A gearmotor must turn a two-piece plastic track wheel that has no other support. Design the piece between shaft and wheel. Distances run outward along the shaft from the outer face of the motor's mounting plate.

- Shaft: 4 mm, 3.5 over a flat; tip at 12, flat on its last 10. A retaining clip ends at 1.1.
- Screw heads around the shaft leave a radius of 9 free, up to 2.4.
- Wheel: seats at 16. Hexagon socket, 7.04 across flats at its floor, from 16 to 24.3. Then a 6.7 bore to 28.5, where a well for a 9 mm washer and an M4 screw opens outward.
- The M4 screw must be tightened to 1.5 N m without squeezing the plastic; about 0.2 end play is allowed.
- Torque 0.3 N m at stall, either way; 17 N across the axis at 31; 7 N sideways at the wheel's rim, 29.6 from the axis.
- Removable with hand tools. Dry indoor use.
- 8,000 a year.

The screw has to be tight while the plastic stays free, so metal must reach right through the wheel. I turn the piece from 6061-T6 bar. It starts 1.5 mm off the plate, clear of the clip, and its 12 mm body ends in a shoulder at 16.

A milled hexagon, 7 mm across flats and 8 long, carries the torque. Beyond it a 6.5 mm nose runs on to 28.7, which is 0.2 past the floor of the well, so the washer lands on the nose. At 1.5 N m the screw pulls about 1.9 kN. The nose's end face, less its chamfers, is 14 mm², so it sees 134 MPa, about half of yield.

The shaft's bore is reamed to 4 mm, 11 deep. An M3 set screw bears on the middle of the flat, and the 12 mm body gives it 4 mm of wall and hides its end. The M4 thread is 10 mm deep, from the other end.

The part in OpenSCAD (millimetres):

```openscad
// Coupling. z runs outward from the end that goes on the shaft; the set screw comes from +x.

$fn = 96;

WHEEL_Y = 71;
SHEET = 2;
BEND_R = 2;
DECK_W = 72;
TAB_IN = DECK_W / 2 + BEND_R;
TAB_OUT = TAB_IN + SHEET;
SHAFT_D = 4;
COUPLING_D = 12;
COUPLING_START = TAB_OUT + 1.5;
HEX_AF = 7;
HEX_L = 8;
HEX_CORNER = 0.15;
NOSE_D = 6.5;
NOSE_PROUD = 0.2;  // it stands this far over the floor of the screw's well, so that the washer meets it before the ABS
SET_SCREW_AT = 5.5;
SHAFT_BORE_L = 11;
COUPLING_THREAD_L = 10;
REAM_STOCK = 0.2;  // the drill that goes before the reamer
REAM_RUNOUT = 0.5;
M3 = 3;
M4 = 4;
M4_CORE = 3.3;
LEAD_IN = 0.4;
HUB_FLOOR = -2.5;
BOSS_H = 15;
NOSE_END = HUB_FLOOR + NOSE_PROUD;
COUPLING_SHOULDER = WHEEL_Y - BOSS_H - COUPLING_START;
COUPLING_L = WHEEL_Y + NOSE_END - COUPLING_START;
eps = 0.01;

// The body that a section of (radius, z) points sweeps about z.
module turned(points) {
    rotate_extrude() polygon(points);
}

module barrel() {
    r = COUPLING_D / 2;
    turned([
        [0, 0], [r - LEAD_IN, 0], [r, LEAD_IN],
        [r, COUPLING_SHOULDER - LEAD_IN], [r - LEAD_IN, COUPLING_SHOULDER], [0, COUPLING_SHOULDER]
    ]);
}

module spigot() {
    corner_r = HEX_AF / sqrt(3) - HEX_CORNER;
    hex_end = COUPLING_SHOULDER + HEX_L;
    step = corner_r - NOSE_D / 2;
    root = COUPLING_SHOULDER - 1;  // sunk into the barrel
    intersection() {
        turned([[0, root], [corner_r, root], [corner_r, hex_end - step], [NOSE_D / 2, hex_end], [0, hex_end]]);
        translate([0, 0, root - eps])
            rotate([0, 0, 30])
                cylinder(h = hex_end - root + 2 * eps, r = HEX_AF / sqrt(3), $fn = 6);
    }
}

module nose() {
    r = NOSE_D / 2;
    c = LEAD_IN / 2;
    turned([[0, 1], [r, 1], [r, COUPLING_L - c], [r - c, COUPLING_L], [0, COUPLING_L]]);
}

// Shaft bore, reamer runout, core hole and M4 thread, with a lead-in at each end.
module bore() {
    shaft_r = SHAFT_D / 2;
    drill_r = (SHAFT_D - REAM_STOCK) / 2;
    drill_end = SHAFT_BORE_L + REAM_RUNOUT;
    thread_start = COUPLING_L - COUPLING_THREAD_L;
    turned([
        [0, -eps],
        [shaft_r + LEAD_IN + eps, -eps],
        [shaft_r, LEAD_IN],
        [shaft_r, SHAFT_BORE_L],
        [drill_r, SHAFT_BORE_L],
        [drill_r, drill_end],
        [M4_CORE / 2, drill_end],
        [M4_CORE / 2, thread_start],
        [M4 / 2, thread_start],
        [M4 / 2, COUPLING_L - LEAD_IN / 2],
        [M4 / 2 + LEAD_IN / 2 + eps, COUPLING_L + eps],
        [0, COUPLING_L + eps]
    ]);
}

module coupling() {
    difference() {
        union() {
            barrel();
            spigot();
            nose();
        }
        bore();
        translate([0, 0, SET_SCREW_AT])
            rotate([90, 0, 90])
                cylinder(h = COUPLING_D, d = M3);
    }
}

coupling();
```
